This floor carries the two battery packs in a survey drone's body. Positions in mm: x aft from the nose, y from the centre plane, z up from the ground.

- Underside at z 43, between frame faces at x 147 and x 445.
- Front frame, 6 thick: one slot at y 0. Rear frame, 3 thick: slots at y ±30. All are 16.3 wide and 3.3 high.
- Packs: 1.6 kg each, together covering x 237 to 423 and y ±46 with the stop (below) in its rearmost place. They move forward with it, by up to 24.
- Two straps, 20 x 1.5, pass under the tray at x 272 and 300, close beside the packs.
- A removable stop has two tabs, 12 x 3, at y ±32. It must stand at x 235.5, 223.5 or 211.5.
- A plate under the tray supports it from x 313 to 345. Nut flanges Ø14 rise 1 above that plate at x 329, y ±36.
- Body inside: y ±42 at x 147, ±55 at x 250, ±63 at x 445.
- Landing: 5 g. 50 a year.

The tray must hold 3.2 kg through a 5 g landing, 157 N, and locate the stop and straps. It is flat and full of slots, so I laser-cut it from 3 mm plywood, which also fills the frames' slots. Tabs 16 wide reach through both frames and are bonded.

The outline widens from 64 at the front to 114 at the rear, inside the body's curve. Three pairs of slots, 3.3 x 12.6, take the stop 12 mm apart. Strap slots of 21 x 3.5 lie at y ±47, so the straps run straight down the packs' sides. Holes of Ø16 clear the nut flanges.

Three 58 x 38 windows save weight. The worst section is beside the front window, where the foremost stop slots leave 26 mm of wood. There, with the packs 24 mm forward and the tray running on over the plate, about 1.3 N m on 40 mm³ gives 33 MPa, which birch plywood should stand with its face grain lengthwise.

The part in CadQuery (millimetres):

```python
"""Battery tray."""

import cadquery as cq

FIT = 0.3  # play of cut and printed slots and sockets
PLY = 3
NOSE_FRAME_X = 144
MAIN_FRAME_X = 445
FLOOR_Z = 43
TAB = 16
TRAY_TAB_Y = 30
LEG_X = (329, 605)
FOOT_Y = 36
PACK, PACK_X, STRAP_X, STRAP_W, STRAP_T = (186, 45, 88), 330, (272, 300), 20, 1.5
PACK_FRONT = PACK_X - PACK[0] / 2
LOOP_T = 1
PACK_Y = PACK[1] / 2 + LOOP_T + 0.25
PACK_SIDE = PACK_Y + PACK[1] / 2
STOP_PITCH = 12
STOP_SLOTS = 3
STOP_TAB_Y = 32
STOP_TAB = (12, 9)
STOP_X = [PACK_FRONT - PLY / 2 - k * STOP_PITCH for k in range(STOP_SLOTS)]
SIDES = (-1, 1)  # left, right


def both_sides(*corners):
    """A symmetric outline from the corners of its right side, nose to tail."""
    return [*((x, -y) for x, y in corners), *corners[::-1]]


front = NOSE_FRAME_X + PLY
floor = cq.Workplane("XY", origin=(0, 0, FLOOR_Z))

windows = (
    floor.pushPoints([(195, 0), (272, 0), (392, 0)])
    .rect(58, 38)
    .extrude(PLY)
    .edges("|Z")
    .fillet(10)
)

tray = (
    floor.polyline(both_sides((front, 32), (250, 53), (MAIN_FRAME_X, 57)))
    .close()
    .extrude(PLY)
    .pushPoints([(front, 0)])
    .rect(4 * PLY, TAB)
    .extrude(PLY)
    .pushPoints([(MAIN_FRAME_X, s * TRAY_TAB_Y) for s in SIDES])
    .rect(2 * PLY, TAB)
    .extrude(PLY)
    .pushPoints([(x, s * STOP_TAB_Y) for x in STOP_X for s in SIDES])
    .rect(PLY + FIT, STOP_TAB[0] + 2 * FIT)
    .cutThruAll()
    .pushPoints([(x, s * (PACK_SIDE + STRAP_T / 2)) for x in STRAP_X for s in SIDES])
    .slot2D(STRAP_W + 1, 3.5)
    .cutThruAll()
    .pushPoints([(LEG_X[0], s * FOOT_Y) for s in SIDES])
    .circle(8)  # room for the tee nuts
    .cutThruAll()
    .cut(windows)
)

result = tray
```
